Two of these hold apart the plates of a small gear movement in a pressure gauge. Heights are from the back plate's inner face.

- Plates: 1.21 mm thick, inner faces 8 mm apart, with 2.6 mm holes for each pillar. Behind the back plate a 6.5 mm hole, 3 mm deep, is free; in front of the front plate, 2 mm.
- One pillar anchors a hairspring. Its flat tail, 0.1 x 0.4 mm, arrives at height 6.85 and is held by a taper pin, 0.8 mm at the small end, 8 mm long, 1 in 50. The spring's coils come within 3.35 mm of the pillar's axis.
- The other stops the gear sector, whose edge must be caught 2.0 mm from the pillar's axis, at heights 3.8 to 5.
- Only light knocks; dry, -40 to +60 °C.
- 20,000 a year; one pattern is wanted for both places.

The sector has to stop 2.0 mm from the axis, which makes the body 4 mm in diameter. That also leaves 1.35 mm to the hairspring's coils. The body is 8 mm long, and its two shoulders set the gap between the plates.

Each end carries a 2.5 mm tenon that drops into its 2.6 mm hole and is riveted over to a head 3.6 mm across and 0.6 mm high. Both heads fit the room outside the plates. Riveting calls for a ductile metal, so the pillar is 304, turned from annealed 4 mm bar. Extruding the tenons from 4 mm wire would take 1 - 2.5²/4² = 61% off the section, and 304 hardened that far is apt to crack when it is riveted over.

A 1 mm cross hole at height 6.85 takes the spring's tail and the taper pin, which wedges the tail against the hole's side. The hole lies above the level where the sector strikes. Only one of the two pillars uses it, but drilling both keeps them a single part.

CAD program (FreeCAD, mm):

```python
"""Pillar."""

import FreeCAD as App
import Part
from FreeCAD import Vector

PLATE_T = 1.21
GAP = 8
GEAR_TO = 6
STUD_D = 4
TENON_D = 2.5
RIVET_D = 3.6
RIVET_H = 0.6
COLLET_L = 1.7
WEDGE_HOLE = 1
HAIR_Z = GEAR_TO + COLLET_L / 2


def stepped(z, *steps):
    """Shaft that starts at z; each step is (diameter, z at its end)."""
    cylinders = []
    for d, end in steps:
        cylinders.append(Part.makeCylinder(d / 2, end - z, Vector(0, 0, z)))
        z = end
    return cylinders[0].multiFuse(cylinders[1:]).removeSplitter()


pillar = stepped(
    -PLATE_T - RIVET_H,
    (RIVET_D, -PLATE_T),
    (TENON_D, 0),
    (STUD_D, GAP),
    (TENON_D, GAP + PLATE_T),
    (RIVET_D, GAP + PLATE_T + RIVET_H),
)
hole = Part.makeCylinder(WEDGE_HOLE / 2, 2 * STUD_D, Vector(0, -STUD_D, HAIR_Z), Vector(0, 1, 0))

result = pillar.cut(hole)
Part.show(result)
```
